Design the connection by which a removable plastic drain pipe screws to the flat rear wall of a wafer rinser's drain box; 300 a year are needed. The wall is 1.6 mm 316L with a 31.8 mm hole, and from the hole's axis it extends 28 mm downward and to each side; the pipe has a 31.8 mm bore, 41.3 mm outside diameter and 19 mm of M40 x 1.5 thread at its end, and it presses a flat rubber ring, 31.8 x 38.2 x 1.5 mm, against a seat in this part. Deionized water runs through by gravity at up to 8 l/min, followed by nitrogen at up to 100 °C, and the 350 mm long pipe, which weighs about 1.7 N, is steadied by a soft grommet.

A 1.6 mm wall can't hold a pipe thread, so a 30 mm long socket is welded onto it. It is turned from 316L hollow bar, which suits the box's steel and deionized water, and is electropolished with the bowl. A weld round its outside alone would leave a lap 9.5 mm deep between socket and wall, open to the bore, which would trap polishing acid and rinse water. So the hole's edge is welded to the socket as well, and dressed flush before polishing.

The 31.8 mm bore runs straight on from the hole to the pipe, so no step holds water. At 12 mm from the wall it opens into a flat seat for the rubber ring. The M40 x 1.5 thread fills the outer 15 mm, ten turns, and ends well away from the weld's heat. Between thread and seat lies a relief, 40.5 mm across and 3 mm long: the threading tool runs out there, and the pipe can screw right down onto the ring.

An outside diameter of 50.8 mm leaves 5.1 mm of wall round the relief, and 2.6 mm of the box's wall below the socket for the weld.

The part in OpenSCAD (millimetres):

```openscad
// Drain socket.

$fn = 192;

DRAIN_ID = 31.8;
DRAIN_THREAD = 40;
DRAIN_RELIEF = [40.5, 3];
SOCKET_D = 50.8;
SOCKET_L = 30;
SOCKET_SEAT = 12;
eps = 0.01;

module post(d, z0, z1) {
    translate([0, 0, z0])
        cylinder(d = d, h = z1 - z0);
}

difference() {
    post(SOCKET_D, 0, SOCKET_L);
    post(DRAIN_ID, -eps, SOCKET_L + eps);
    post(DRAIN_THREAD, SOCKET_SEAT, SOCKET_L + eps);
    post(DRAIN_RELIEF[0], SOCKET_SEAT, SOCKET_SEAT + DRAIN_RELIEF[1]);
}
```
